A magazine for microplates has two equal walls facing each other, and we need 1,600 walls a year. They guide at least 25 plates, each 85.48 x 127.76 x 14.35 mm, and the user must see how full the pile is.

Datum: middle of the wall's lower edge, on the outer face; x across, y towards the plates, z up, mm. The opposite wall's outer face is at y 134.

The wall stands in a foot frame at z 0, in a seat 93.4 wide. M3 screws come from outside at x 0 and ±36, z 6. The lowest plate rests at z -4. Two claws behind the wall lean on it at x ±22, z 0 to 2, with about 8 N each.

A carrying handle pivots outside at z 369 on an M4 screw and may pull up with 59 N. A strap joins both walls on one open side, with an M3 screw at y 9, z 353.

Plates get wet, and the walls are wiped with ethanol.

A guide over 400 mm long would need a large mould, so I fold each wall from 2.5 mm 5052 sheet and powder-coat it.

It is a channel, 92.8 mm wide outside and 87.8 mm inside, which leaves a plate 1.2 mm on each side. The 14 mm lips hold the plate's corners and stiffen the sheet, and the space between the two walls stays open for fingers. The height of 402 mm gives 406 mm above the lowest plate's seat, enough for 28 plates.

Three upright slots, 10 x 52 mm, show the pile. The frame's screws go into sleeve nuts countersunk from inside, so no head stands in the plates' way.

The handle turns on a clinched standoff in a 7.1 mm hole. The hole's edge carries 59 / (7.1 x 2.5) = 3.3 N/mm². Both lips have the strap's hole although each wall uses only one. That way the same wall fits either end.

The model, in CadQuery:

```python
"""Magazine wall."""

import cadquery as cq

CLINCH = {3: 4.2, 4: 7.1}  # shanks of self-clinching standoffs
SHAFT_W, SHAFT_L, CHANNEL_T, CHANNEL_H, CHANNEL_LIP = 87.8, 129, 2.5, 402, 14
CHANNEL_X, CHANNEL_Y = SHAFT_W / 2 + CHANNEL_T, SHAFT_L / 2 + CHANNEL_T
CHANNEL_Z = 16
FRAME_SCREWS = (-36, 0, 36)
FRAME_SCREW_Z = 22
SIGHT_W, SIGHT_L, SIGHT_Z, SIGHT_PITCH = 10, 52, 206, 102
HANDLE_Z = 385
HANDLE_W = 16
STRAP_SCREW_Y = 58

inside = (
    cq.Workplane("XY", origin=(0, CHANNEL_T, 0))
    .box(SHAFT_W, CHANNEL_LIP - CHANNEL_T, CHANNEL_H, centered=(True, False, False))
    .edges("|Z and <Y")
    .fillet(CHANNEL_T)
)
wall = (
    cq.Workplane("XY")
    .box(2 * CHANNEL_X, CHANNEL_LIP, CHANNEL_H, centered=(True, False, False))
    .edges("|Z and <Y")
    .fillet(2 * CHANNEL_T)
    .cut(inside)
    .edges("|X and >Y and >Z")
    .fillet(7)
)

sights = (
    cq.Workplane("XZ", origin=(0, 0, SIGHT_Z - CHANNEL_Z))
    .rarray(1, SIGHT_PITCH, 1, 3)
    .slot2D(SIGHT_L, SIGHT_W, 90)
    .extrude(-CHANNEL_T)
)
handle_hole = (
    cq.Workplane("XZ", origin=(0, 0, HANDLE_Z - CHANNEL_Z))
    .circle(CLINCH[4] / 2)
    .extrude(-CHANNEL_T)
)
strap_holes = (
    cq.Workplane("YZ", origin=(-CHANNEL_X, CHANNEL_Y - STRAP_SCREW_Y, HANDLE_Z - HANDLE_W - CHANNEL_Z))
    .circle(CLINCH[3] / 2)
    .extrude(2 * CHANNEL_X)
)
wall = wall.cut(sights).cut(handle_hole).cut(strap_holes)

result = (
    wall.copyWorkplane(cq.Workplane("ZX", origin=(0, CHANNEL_T, FRAME_SCREW_Z - CHANNEL_Z)))
    .pushPoints([(0, x) for x in FRAME_SCREWS])
    .cskHole(CLINCH[3], 7, 90, depth=CHANNEL_T)
)
```
